Two pawls lock a server slide open. Each must be pressed into its locked place, and either may be lifted by a finger-operated release while the other stays put.

- Datum: midway between the pawls' pivots, on the member's floor.
- Two headed posts, 3.6 mm in diameter, stand at x = ±12, y = 3.5. There is 3.1 mm under their heads.
- The pawls' fingers meet near x = 0. Their faces to be pressed lie at y = −2, and the push is toward −y.
- Lifting a pawl moves its face about 3.9 mm toward +y.
- Force on each: about 1 N at rest, no more than 6 N lifted.
- A sliding arm passes at y = 6.1, so stay inside it.
- Indoors, greased; 120,000 a year.

One strip on edge serves both pawls: a back between the posts, a loop round each, and an 11.4 mm arm to each pawl. It is 0.30 × 2.8 mm spring steel, stamped and formed, with zinc flake because plating would embrittle hard strip.

The long lift in a short space decides the shape. If each arm were fixed at its root, 3.9 mm would need 3EI/L³ × 3.9 = 10 N and stress the strip to about 2,800 MPa. So the loops, of 1.95 mm inside radius, turn freely on the 1.8 mm radius posts, and the loop and back bend as well. By estimate the force then ends near 3.6 N. The stress is 3.6 × 13.5 / 0.042 = about 1,160 MPa, which only hard spring strip will take. Under that force a loop tightens by 2.1² × 3.6 × 10.6 / 1,300 = 0.13 mm, and the 0.15 mm round the post leaves room for it.

The back is bent further down in its middle than it sits, which gives the preload. A spring made with its tips just touching the faces at y = −2 would not press at all. 1 N moves each tip by about 1.9 mm, so the program draws the spring free, with its tips at y = −3.9, and the pawls push them back to −2. The 2.8 mm width leaves 0.3 mm under the post heads.

The shared back decides the thickness, because lifting one pawl bows it and turns the far loop. Strip of 0.38 mm, twice as stiff, would add 2 × 2.6 = 5.2 N to the 1 N at rest. That makes about 6.2 N, over the 6 N allowed, and would turn that loop by ML/6EI = 5.2 × 10.6 × 24 / (6 × 2,640) = 0.084 rad. The other arm's tip would rise by about 0.9 mm and lose about all of its 1 N, so the pawl that should stay put would be hardly held.

The 0.30 mm strip has half that stiffness. The other pawl then keeps about 0.4 N of its 1 N while the lifted one takes about 3.6 N.

The back's middle bend brings the free tips to their place, and not the loops: each half slopes 13.8°. The loops stand 0.2 mm outside the posts, because by estimate they draw together by about 0.4 mm as the back bows. Lifting a pawl bows the back up by 4.0 × 10.6 × 24² / (16 × 1,300) = 1.2 mm. With a nearly straight back, sloping 2.5°, its top would lie at y = 5.2 in the middle, so it would reach 6.4 and rub on the sliding arm. Bent further down, it stays below 5.9.

The part in CadQuery (millimetres):

```python
"""Pawl spring, drawn free. On the pawls at rest its tips are pushed back to y = -2, which bows the back up."""

from math import asin, atan2, cos, degrees, hypot, radians, sin
import cadquery as cq

LEAF_R = 5
PAWL_FINGER = (24.8, 2)
BOW_T, BOW_W, BOW_R, BOW_CAMBER, BOW_X, BOW_Y, BOW_ARM = 0.3, 2.8, 1.95, 13.8, 12, 3.5, 11.4
PRELOAD = 1.9  # the pawls push each tip back this far at rest, for about 1 N
LOOP_OUT = 0.2  # the free loops stand this far outside the posts, and draw in as the back bows


def arm_tilt(tip):
    """Slope of a spring's arm, from its loop round a post to its tip at y = tip."""
    outer = BOW_R + BOW_T
    return degrees(asin((BOW_Y - tip) / hypot(BOW_ARM, outer)) - atan2(outer, BOW_ARM))


camber = radians(BOW_CAMBER)
loop_x = BOW_X + LOOP_OUT
run = (loop_x - (BOW_R + LEAF_R + BOW_T) * sin(camber)) / cos(camber)
middle = BOW_Y + BOW_R * cos(camber) - run * sin(camber) - (LEAF_R + BOW_T) * (1 - cos(camber))


def loop_point(radius, angle, along=0):
    """Point on the right loop, or so far along the tangent there (clockwise is positive)."""
    a = radians(angle)
    return (
        loop_x + radius * cos(a) + along * sin(a),
        BOW_Y + radius * sin(a) - along * cos(a),
    )


def layer(radius):
    """Right half of one face of the strip, from the middle bend round the loop to the tip."""
    first, last = 90 + BOW_CAMBER, arm_tilt(-PAWL_FINGER[1] - PRELOAD) - 90
    return [
        loop_point(radius, first, -run),
        loop_point(radius, first),
        loop_point(radius, (first + last) / 2),
        loop_point(radius, last),
        loop_point(radius, last, BOW_ARM),
    ]


outer, inner = layer(BOW_R + BOW_T), layer(BOW_R)
outer_left, inner_left = ([(-x, y) for x, y in points] for points in (outer, inner))

result = (
    cq.Workplane("XY")
    # outer face, from the left tip to the right tip
    .moveTo(*outer_left[4])
    .lineTo(*outer_left[3])
    .threePointArc(outer_left[2], outer_left[1])
    .lineTo(*outer_left[0])
    .threePointArc((0, middle + BOW_T), outer[0])
    .lineTo(*outer[1])
    .threePointArc(outer[2], outer[3])
    .lineTo(*outer[4])
    # inner face, back to the left tip
    .lineTo(*inner[4])
    .lineTo(*inner[3])
    .threePointArc(inner[2], inner[1])
    .lineTo(*inner[0])
    .threePointArc((0, middle), inner_left[0])
    .lineTo(*inner_left[1])
    .threePointArc(inner_left[2], inner_left[3])
    .lineTo(*inner_left[4])
    .close()
    .extrude(BOW_W)
)
```
